- Swings to and fro and opens two intake valves of one cylinder together.
- Datum: shaft axis at the cylinder's centre.
- It rides on a 17.46 mm rotating shaft, and itself turns in a 24 mm split bearing whose walls are 16.9 mm apart outside.
- Two flat tappets, 34 mm in diameter, lie at ±20.5 mm along the shaft, with their centres 5 mm to the side of its axis, toward the link's pin. Shut, their faces are 14.3 mm from the axis; 0.3 mm of clearance is wanted.
- A link drives it by an 8 x 20 mm pin, 17.5 mm from the axis and centred at -20.5 mm. The link's cheeks stand 14 mm apart, with 6.2 mm radius round the pin.
- Valve lift: 0.7 mm with the pin 62° from the valves' direction, 12.5 mm at 27°.
- Each valve pushes back with up to 680 N; the link pushes with 2.5 kN.
- Room: -32.5 to 26.5 mm along the shaft, 34 mm radius.
- Oil at up to 5 bar reaches the split bearing, splash the rest; 150,000 a year.

One piece must join both lobes, the bearing sleeve and the pin's eye, or the two valves would not open alike. I investment cast it in 42CrMo4, mill the lobes, harden to 55 HRC, grind the bore and polish the lobes.

The base circle has a 14 mm radius, which leaves the 0.3 mm clearance. A ramp and flank lead to a 4 mm tip that reaches 33.2 mm from the axis. At full lift the tip touches the tappet 18.2 mm to the side of the shaft. Over a 10 mm lobe, 680 N gives about 790 MPa of contact pressure, hence the hardness.

Between shoulders 17.6 mm apart the 23.94 mm sleeve runs in the bearing with 0.7 mm of end play. Beside the link the sleeve drops to 21.4 mm, so that the cheeks clear it by 0.6 mm. The eye is 13.4 mm wide and holds the pin by a press fit. A 3 mm hole oils the bore.

The part in CadQuery (millimetres):

```python
"""Output cam."""

from math import acos, atan2, cos, degrees, radians, sin
import cadquery as cq

BASE = 14
VALVE_Y = 20.5
SPLIT_PLAY = 0.06
REAM = 0.03
SHAFT_D = 17.5
CRANK = 17.5
CRANK_ANGLE = 82  # from the foot of the ramp
INTAKE_LOBE, TIP_R = [(35, 4), (14.5, 11), (145, 7.5), (24.5, 26)], 4  # radius and turn of each arc: two of ramp, two of flank
EYE_D = 12.4
PIN_D = 8
SLEEVE_D = 24
WAIST_D = 21.4
LOBE_W = 10
SHOULDER = 8.8
FORK_W = 14
ARM_W = FORK_W - 0.6
OIL_HOLE_D = 3
CAM_ENDS = (-32, 26)


def polar(length, angle):
    return complex(length * cos(radians(angle)), length * sin(radians(angle)))


def heading(vector):
    return degrees(atan2(vector.imag, vector.real))


def xy(point):
    return point.real, point.imag


def rod(d, y0, y1, x=0, z=0):
    """A cylinder along the shafts."""
    return cq.Workplane("XZ", origin=(x, y1, z)).circle(d / 2).extrude(y1 - y0)


def lobe_arcs(base, rows, start):
    """Arcs that run on from a base circle, each tangent to the last, as (centre, radius, first and last normal)."""
    arcs = [(0j, base, start, start)]
    for radius, turn in rows:
        centre, last_radius, _, normal = arcs[-1]
        arcs.append((centre + polar(last_radius - radius, normal), radius, normal, normal + turn))
    return arcs[1:]


def intake_arcs():
    """Base circle, ramp, flank and tip; the link's pin lies along the second axis."""
    rise = lobe_arcs(BASE, INTAKE_LOBE + [(TIP_R, 0)], 90 - CRANK_ANGLE)
    tip, _, normal, _ = rise.pop()
    back = heading(tip) + degrees(acos((BASE - TIP_R) / abs(tip)))
    return [(0j, BASE, back - 360, 90 - CRANK_ANGLE), *rise, (tip, TIP_R, normal, back)]


def lobe(arcs, y):
    """A lobe centred on y; a straight closes the run of arcs."""
    centre, radius, first, _ = arcs[0]
    rim = cq.Workplane("XZ", origin=(0, y, 0)).moveTo(*xy(centre + polar(radius, first)))
    for centre, radius, first, last in arcs:
        rim = rim.threePointArc(
            xy(centre + polar(radius, (first + last) / 2)),
            xy(centre + polar(radius, last)),
        )
    return rim.close().extrude(LOBE_W / 2, both=True)


def cam_casting():
    sleeve, waist = (SLEEVE_D - SPLIT_PLAY) / 2, WAIST_D / 2
    cam = (
        cq.Workplane("XY")
        .polyline([(0, CAM_ENDS[0]), (waist, CAM_ENDS[0]), (waist, -10.6), (13.5, -10.6), (13.5, -SHOULDER), (sleeve, -SHOULDER),
                   (sleeve, SHOULDER), (13.5, SHOULDER), (13.5, CAM_ENDS[1]), (0, CAM_ENDS[1])])
        .close()
        .revolve(360, (0, 0, 0), (0, 1, 0))
    )
    for y in (VALVE_Y, -VALVE_Y):
        cam = cam.union(lobe(intake_arcs(), y))
    cam = cam.union(rod(EYE_D, -VALVE_Y - ARM_W / 2, -VALVE_Y + ARM_W / 2, 0, CRANK))

    scallop = (
        cq.Sketch()
        .polygon([(2, 0), (2, 4), (-20, 4.3), (-20, 0), (2, 0)])
        .vertices(">X and (not <Y)")
        .fillet(3.9)
        .reset()
    )
    for side in (1, -1):
        cam = cam.cut(
            cq.Workplane("XY", origin=(-2.5, VALVE_Y + side * (LOBE_W / 2 + 1.5), 19))
            .placeSketch(scallop)
            .revolve(360, (0, 0, 0), (1, 0, 0))
        )
    return cam.cut(rod(SHAFT_D, *CAM_ENDS))


# The lobes are milled, hardened and then polished, for want of a cam grinder
oil_hole = cq.Workplane("XY").circle(OIL_HOLE_D / 2).extrude(20)
cam = (
    cam_casting()
    .cut(rod(PIN_D - REAM, -30, -11, 0, CRANK))
    .cut(oil_hole)  # the hole oils the bore
)

result = cam
```
